This is the last gear of a 1 ton air hoist; it turns the shaft that carries the chain wheel. Distances run along the shaft from the face of the bearing's inner ring.

- Drive: pinion of 14 teeth, module 2, 20°, profile shift +0.3, teeth from 6 to 38 mm. Centre distance 74 mm.
- Shaft: 45 mm, with a 14 × 9 mm key from 1.5 to 37.5 mm, round-ended, 5.5 mm deep in the shaft. A snap-ring groove begins at 40 mm.
- Bearing: 6011. Its inner ring is 55 mm in the bore and about 66 mm outside, with corners rounded by 1.1 mm or more.
- A fixed plate and its screw heads stand up to 6.3 mm, out to radius 62. The plate's hole is 78 mm.
- Torque 370 N m at 35 rpm, up to 570 N m when the overload clutch slips. Both directions.
- Runs in an oil bath.
- 1,500 a year.

The centre distance gives the teeth: 2 × 74 / 2 − 14 = 60. A shift of −0.3 balances the pinion's +0.3, and the tip comes to 122.8 mm.

The tooth force is 370 / 0.06 = 6.2 kN. I use a 28 mm face from 8 to 36 mm, so the pinion overlaps it by 2 mm at each side and the gear clears the screw heads by 1.7 mm. A 64 mm hub fills the first 8 mm, passes through the plate's hole with 7 mm to spare all round and bears on the inner ring. Another 4 mm of hub, 60 mm across, reaches the snap ring, so the gear is located without a spacer. The hub is larger at the bearing because a 6011 needs a shoulder of at least 61 mm to get past the ring's rounded corner: 60 mm would leave a 59 mm face inside the chamfer, 2 mm too small, while 64 mm leaves 63 mm and stays within the ring's 66 mm.

The key is the tight spot: 16.4 kN on 22 × 3.5 mm of straight flank is 214 N/mm², and about 330 when the clutch slips. That and the teeth call for case-hardened 16MnCr5. The blank is turned, hobbed and keyed, then carburized and ground. The 45.02 mm bore slides on without a press.

CAD program (CadQuery, mm):

```python
"""Sprocket gear, along Z; the face of the bearing's inner ring is at Z = 46."""

from math import acos, cos, degrees, pi, radians, sin, tan
import cadquery as cq


def polar(r, angle, centre=(0, 0)):
    return centre[0] + r * cos(radians(angle)), centre[1] + r * sin(radians(angle))


SPROCKET_GEAR = (2, 60, -0.3)
BACKLASH = 0.1
BOSS = 46
LAST_STAGE = (54, 82)
SPROCKET_HUB = 86


def tip_d(gear):
    return gear[0] * (gear[1] + 2 + 2 * gear[2])


SPROCKET_KEY = (45, 14, 9, 5.5, 36, 65.5)


def tooth_gaps(gear, start, end):
    """The gaps between involute teeth of 20 degrees, with a tooth on the X axis."""
    module, teeth, shift = gear
    pitch_r, pressure = module * teeth / 2, radians(20)
    base, root, tip = pitch_r * cos(pressure), pitch_r + module * (shift - 1.25), tip_d(gear) / 2 + 0.1

    def side(r):
        roll = acos(min(base / r, 1))
        return degrees((module * (pi / 2 + 2 * shift * tan(pressure)) - BACKLASH / 2) / (2 * pitch_r) + tan(pressure) - pressure - tan(roll) + roll)

    radii = [root + (tip - root) * (k / 5) ** 1.5 for k in range(6)]
    flanks = [polar(r, side(r)) for r in radii], [polar(r, 360 / teeth - side(r)) for r in radii]
    gap = (
        cq.Workplane("XY", origin=(0, 0, start))
        .moveTo(*flanks[0][0])
        .spline(flanks[0][1:], includeCurrent=True)
        .lineTo(*polar(tip + module, 180 / teeth))
        .lineTo(*flanks[1][-1])
        .spline(flanks[1][-2::-1], includeCurrent=True)
        .close()
        .extrude(end - start)
    )
    gaps = [gap.rotate((0, 0, 0), (0, 0, 1), 360 / teeth * k).val() for k in range(teeth)]
    return cq.Workplane(obj=cq.Compound.makeCompound(gaps))


def keyway_top(key):
    return key[0] / 2 - key[3] + key[2] + 0.3


key = SPROCKET_KEY
gear = SPROCKET_GEAR
face = LAST_STAGE

start, end = BOSS, SPROCKET_HUB
rim = (
    cq.Workplane("XY", origin=(0, 0, face[0]))
    .circle(tip_d(gear) / 2)
    .extrude(face[1] - face[0])
    .faces("<Z or >Z")
    .edges()
    .chamfer(0.5)
)
wheel = (
    cq.Workplane("XY", origin=(0, 0, start))
    .circle(64 / 2)  # reaches past the rounded corner of the bearing's inner ring
    .extrude(face[0] - start)
    .faces(">Z")
    .workplane()
    .circle(60 / 2)
    .extrude(end - face[0])
    .union(rim)
    .faces(">Z")
    .workplane()
    .hole(key[0] + 0.02)
    .faces("<Z or >Z")
    .edges()
    .chamfer(0.5)
)
keyway = cq.Workplane("XY", origin=(0, 0, start)).box(
    keyway_top(key), key[1], end - start, centered=(False, True, False)
)

result = wheel.cut(keyway).cut(tooth_gaps(gear, *face))
```
